Inside a therapy robot's cart, an upright wall must part the smoke filters and a spill drain from the power supplies and controls. It lies against two 30 mm square posts whose middles are 140 mm either side of the cart's centre line, and is held by M4 screws into them at 133 and 613 mm above the base plate. A cross rail starts at 666 mm. On the right, steel ballast begins 96 mm from the centre line and is 80 mm high. Hoses and leads pass in bought grommets, given as hole size at (sideways, height): 38 at (60, 88), 26 at (-30, 563), 20 at (-100, 135), 26 at (-70, 393) and 20 at (70, 493). It carries only these. We need 200 a year.

A wall that holds up nothing but hoses and leads can be thin. I use 1 mm galvanised sheet, laser cut flat: the zinc saves a coating, and all holes come in the same cut.

It is 310 mm wide, flush with the posts' outer faces, and 650 mm high. It starts 3 mm above the base plate, so it can be slid in without scraping, and ends 13 mm under the cross rail. The lower right corner is cut away 3 mm clear of the ballast, both beside it and above it.

The four screw holes are 4.5 mm for M4. Between the 38 mm hole and the ballast's cut-out about 15 mm of sheet remain, which is enough to hold a rubber grommet. All five outer corners are rounded to 6 mm for the fitter's hands. Rounding only the plain rectangle would leave two of them square: those that the cut-out makes, at its foot and at the sheet's right edge.

The part in build123d (millimetres):

```python
"""Partition. The origin is the sheet's middle, on the cart's centre line and 328 mm above the base plate; x points right and y up.

The heights in the constants count from the floor, which lies 127 mm below the base plate's top.
"""

from build123d import *

PLINTH_TOP = 220
PLINTH_T = 3
LOW_SPACER = 90
BASE_TOP = PLINTH_TOP - PLINTH_T - LOW_SPACER
TUBE = 30
RAIL_Y = 140
BALLAST_Y = 96
BALLAST_T = 20
BALLAST_SLABS = 4
WALL_Z, WALL_SCREW_ZS, WALL_HOLES = (BASE_TOP + 3, 780), (260, 740), {"Exhaust": (60, 215, 38), "Smoke": (-30, 690, 26), "Mains": (-100, 262, 20), "Loom": (-70, 520, 26), "Sensor": (70, 620, 20)}
CLEAR = {2: 2.4, 2.5: 2.9, 3: 3.4, 4: 4.5, 5: 5.5, 6: 6.6, 8: 9, 12: 13}  # clearance holes


def plate(size, thickness, r=0, holes=()):
    """A flat blank about its middle; holes are (x, y, diameter)."""
    with BuildPart() as piece:
        with BuildSketch():
            RectangleRounded(*size, r) if r else Rectangle(*size)
            for x, y, d in holes:
                with Locations((x, y)):
                    Circle(d / 2, mode=Mode.SUBTRACT)
        extrude(amount=thickness)
    return piece.part


BALLAST_TOP = BASE_TOP + BALLAST_SLABS * BALLAST_T
WALL_MID, WALL_SIZE = sum(WALL_Z) / 2, (2 * RAIL_Y + TUBE, WALL_Z[1] - WALL_Z[0])
WALL_SCREWS = [(y, z - WALL_MID) for y in (-RAIL_Y, RAIL_Y) for z in WALL_SCREW_ZS]
WALL_CUTS = [(y, z - WALL_MID, d) for y, z, d in WALL_HOLES.values()] + [(*spot, CLEAR[4]) for spot in WALL_SCREWS]
WALL_T, WALL_R = 1, 6

with BuildPart() as piece:
    add(plate(WALL_SIZE, WALL_T, WALL_R, WALL_CUTS))
    with BuildSketch(), Locations((BALLAST_Y - 3, BALLAST_TOP + 3 - WALL_MID)):
        RectangleRounded(RAIL_Y, RAIL_Y, 3, align=(Align.MIN, Align.MAX))
    extrude(amount=WALL_T, mode=Mode.SUBTRACT)
    # The outer corners that the cut-out leaves, at its foot and at the right edge
    corners = piece.edges().filter_by(Axis.Z)
    fillet([corners.group_by(Axis.Y)[0].sort_by(Axis.X)[-1], corners.group_by(Axis.X)[-1].sort_by(Axis.Y)[0]], WALL_R)

result = piece.part
```
